An encoder of 180 g is plugged rigidly into the end of a servo motor's shaft, and its body must be kept from turning without being forced sideways when the shaft runs out by up to about 0.09 mm. The body has three M3 lugs on a radius of 14.5 mm at 60°, 180° and 300°, and an 18 mm nose in the middle. Two fixed posts with M3 threads stand on a radius of 32 mm at 14° and 194°. The lugs bear on the part's rear face and the posts on its front face. A plug with its leads begins 25 mm above the axis, and the housing's bore is 77 mm across. Any twist reads as an angle error, so the mounting should ring well above the servo's bandwidth. Annual quantity: 10,000.

The part must be stiff in twist and soft in every other direction. Thin arms pulled along their length do this. Two level arms join the hub to a frame, and two upright arms join the frame to the posts. Twist loads all four lengthwise, while sideways movement bends one pair or the other.

The arms are 1.8 mm wide and 21 and 22 mm long, in 0.8 mm strip. Their stretch alone would allow about 4,900 N m/rad. The frame gives too, so I estimate 2,000 N m/rad and a resonance near 1 kHz, still to be tested. Sideways I estimate 300 N/mm, or 27 N on the encoder's bearings at the worst run-out.

Everything is one flat stamping in hard 301 strip, with no bends to vary. Slots 1.3 mm wide free the hub, and the arms' roots are rounded against fatigue. The frame is 47 mm high, which keeps it under the plug, and a 20 mm hole clears the nose.

The model, in CadQuery:

```python
"""Encoder support. Two crossed pairs of arms take torque along their length; one pair or the other bends with the shaft's run-out, and both with its growth."""

import math
import cadquery as cq

M3_CLEAR = 3.4
POSTS = 2
POST_R = 32
POST_ANGLE = 14
SUPPORT_T, SUPPORT_BORE, SUPPORT_SLOT, EYE_R = 0.8, 20, 1.3, 3.5
ARM_W, INNER_ARM_L, OUTER_ARM_L = 1.8, 21, 22  # from an arm's screw to its root on the frame
FRAME_H, FRAME_R, HUB_SIDE, HUB_TAPER_AT, HUB_TIP, WINDOW_FOOT = 47, 15, 12.5, -4, 1.8, 7  # the frame stays clear of the winding's plug and leads
LUG_R = 14.5
LUG_ANGLE = 60


def polar(r, angle):
    return r * math.cos(math.radians(angle)), r * math.sin(math.radians(angle))


def rounded(corners):
    """An outline through (x, y, radius)."""
    outline = cq.Wire.makePolygon([cq.Vector(x, y, 0) for x, y, _ in corners], close=True)
    face = cq.Face.makeFromWires(outline)
    for x, y, radius in corners:
        corner = min(face.Vertices(), key=lambda v: math.dist(v.toTuple(), (x, y, 0)))
        face = face.fillet2D(radius, [corner])
    return face.outerWire()


def support_corners():
    """The frame, with an upright arm on each side that ends in the eye for a post."""
    (x, y), eye = polar(POST_R, POST_ANGLE), EYE_R - 0.1
    inner, outer, root = x - ARM_W / 2, x + ARM_W / 2, y - OUTER_ARM_L
    side, top, neck = x - EYE_R - SUPPORT_SLOT, FRAME_H / 2, y - 1.5 * EYE_R
    half = [(side - ARM_W, -top, 8), (outer, root - ARM_W, 3), (outer, neck, 2), (x + EYE_R, y - EYE_R / 2, 3), (x + EYE_R, y + EYE_R, eye),
            (x - EYE_R, y + EYE_R, eye), (x - EYE_R, y - EYE_R / 2, 3), (inner, neck, 2), (inner, root, ARM_W), (side, root, ARM_W), (side, top, FRAME_R)]
    return half + [(-u, -v, r) for u, v, r in half]


def support_slots():
    """The two cuts that free the hub from the frame, but for two level arms."""
    x, y = polar(LUG_R, LUG_ANGLE)
    outer, inner, root, tip = y + EYE_R, y + EYE_R - ARM_W, x - INNER_ARM_L, -LUG_R - EYE_R
    gap, end = SUPPORT_SLOT, SUPPORT_SLOT / 2 - 0.05
    slot = [(HUB_SIDE, outer, EYE_R), (root, outer, end), (root, outer + gap, end), (HUB_SIDE + gap, outer + gap, EYE_R + gap)]
    window = [(tip, HUB_TIP, 3), (HUB_TAPER_AT, inner - gap, 6), (x - EYE_R, inner - gap, end), (x - EYE_R, inner, end),
              (root, inner, 1.5), (root, WINDOW_FOOT, 1.5), (tip - gap, HUB_TIP + gap / 2, 3)]
    return [half + [(u, -v, r) for u, v, r in half[::-1]] for half in (slot, window)]


result = (
    cq.Workplane("XY")
    .add([rounded(corners) for corners in [support_corners()] + support_slots()])
    .toPending()
    .pushPoints([(0, 0)])
    .circle(SUPPORT_BORE / 2)
    .polarArray(POST_R, POST_ANGLE, 360, POSTS)
    .circle(M3_CLEAR / 2)
    .polarArray(LUG_R, LUG_ANGLE, 360, 3)
    .circle(M3_CLEAR / 2)
    .extrude(SUPPORT_T)
)
```
